- Conductor on an alumina plate, 35 × 43.6 mm, that joins the anodes of three thyristors to the minus terminal of a rectifier. It carries 100 A and passes the chips' heat down.
- Datum: the ceramic's centre.
- Chips: 8.2 mm square, soldered at y −12.7, x −7, 2.6 and 12.2.
- Terminal foot: x −16 to −12.5, y −20 to −7.4.
- Other copper: phase tracks fill x −11.3 to 16.5 from y −7.4 upwards. Gate pads lie below y −18, between x −6.8 and 10.2.
- Keep 1 mm from other copper and from the ceramic's edge. Silicone gel covers everything.
- It is bonded in a furnace. 30,000 a year.

The three anodes share one potential, so one piece of copper can carry all three chips. I blank it from 0.3 mm oxygen-free foil, which suits the bonding furnace.

The main bar runs from y −17 to −8.4. That is 8.6 mm wide, exactly what the two 1 mm gaps leave, and gives each chip 0.2 mm of copper on either side.

The terminal's foot is wider than the bar, so the left end opens into a landing of 4.2 × 13.4 mm. It reaches past the bar both ways, which is possible because the phase tracks and gate pads stop short of it. The foot lies wholly on copper, with 0.4 mm to spare at each end of its width.

Corners are rounded to 0.4 mm for the blanking tool.

CAD program (build123d, mm):

```python
"""Minus track."""

from build123d import *

CERAMIC_L = 35
FOIL_T = 0.3
MARGIN = 1
GAP = 1
FOIL_R = 0.4
COLUMNS, COLUMN_W = (12.2, 2.6, -7), 8.6  # AC1, AC2, AC3
PHASE_Y, BUS_Y, LANDING_Y = (-7.4, 11.2), 17, (7, 20.4)  # cooled through the ceramic, this track's bar warms less than 1 K at 100 A
COPPER_X = CERAMIC_L / 2 - MARGIN
LANDING_X = COLUMNS[-1] - COLUMN_W / 2 - GAP
MINUS_TRACK = [(-COPPER_X, -LANDING_Y[1]), (LANDING_X, -LANDING_Y[1]), (LANDING_X, -BUS_Y), (COPPER_X, -BUS_Y),
               (COPPER_X, PHASE_Y[0] - GAP), (LANDING_X, PHASE_Y[0] - GAP), (LANDING_X, -LANDING_Y[0]), (-COPPER_X, -LANDING_Y[0])]
corners = MINUS_TRACK

with BuildPart() as copper:
    with BuildSketch() as outline:
        Polygon(*corners, align=None)
        fillet(outline.vertices(), FOIL_R)
    extrude(amount=FOIL_T)

result = copper.part
```
